- Keeps a robot's side plate from sliding off the end of a hip axle, so that both side plates share a sideways load.
- Datum: the axle's end face, z outward.
- Axle: 20 mm across, with a recess 12 mm wide and 3 mm deep in its end, and an M5 thread behind it to 15 mm below the face.
- Side plate: outer face at z = -0.9. It turns slowly round the axle.
- A plastic washer, 20.2 x 30 x 0.5 mm, lies between plate and cap.
- Load: the body's weight when it hangs sideways on a wall, about 300 N, pushing the cap outward.
- Nothing may stand proud of the cap's outer face.
- Needed: four per robot, eight a year.

The cap is a disc that covers the washer, so it is 30 mm across. It is turned from 7075 bar, pilot first.

A flush face calls for a countersunk M5 screw, and its head decides the section. The countersink is 11.2 mm wide and runs about 2.9 mm deep, while the disc is only 2.5 mm thick. The pilot behind it, 2.5 mm long, gives the head the rest of its seat. A plain washer-like disc of that thickness would be cut through to a sharp edge.

The pilot is 11.9 mm, 0.1 mm under the recess, so it centres the cap without a press. The disc seats on the axle's end face and not on the washer, which keeps the 0.4 mm of play whatever the screw's torque. For that the pilot is 0.5 mm shorter than the recess is deep. A pilot of 3 mm, with an error of 0.1 mm on each, bottoms first and holds the disc 0.2 mm off the face, and the play grows to 0.6 mm. At 2.5 mm the same errors still leave 0.3 mm free below the pilot, and the countersink reaches only 0.35 mm into it. The 300 N bears on the ring outside the axle, 5 mm wide, at under 1 MPa.

The model, in FreeCAD:

```python
"""Hip cap. It holds the frame's tip in, so that both frames share a side load."""

import FreeCAD as App
import Part
from FreeCAD import Vector

LEAD_IN = 0.5
CLEARANCE = {3: 3.4, 4: 4.5, 5: 5.5, 6: 6.6, 8: 9, 10: 11}
SUNK_HEAD = 2.24  # ISO 10642, times the thread
CAP_D = 30
CAP_T = 2.5
CAP_PILOT_D = 12
CAP_PILOT_L = 2.5  # the axle's recess is 3 deep, so the disc seats first


def section(*points):
    """Half of a round piece's section, from (radius, z) corners."""
    corners = [Vector(r, 0, z) for r, z in points]
    return Part.Face(Part.makePolygon(corners + corners[:1]))


pilot = CAP_PILOT_D - 0.1
hole_r = CLEARANCE[5] / 2
head_r = SUNK_HEAD * 5 / 2

half = section(
    (hole_r, -CAP_PILOT_L),
    (pilot / 2 - LEAD_IN, -CAP_PILOT_L),
    (pilot / 2, -CAP_PILOT_L + LEAD_IN),
    (pilot / 2, 0),
    (CAP_D / 2, 0),
    (CAP_D / 2, CAP_T - LEAD_IN),
    (CAP_D / 2 - LEAD_IN, CAP_T),
    (head_r, CAP_T),
    (hole_r, CAP_T - (head_r - hole_r)),  # 90 degree countersink
)
cap = half.revolve(Vector(0, 0, 0), Vector(0, 0, 1), 360)

result = cap
Part.show(result)
```
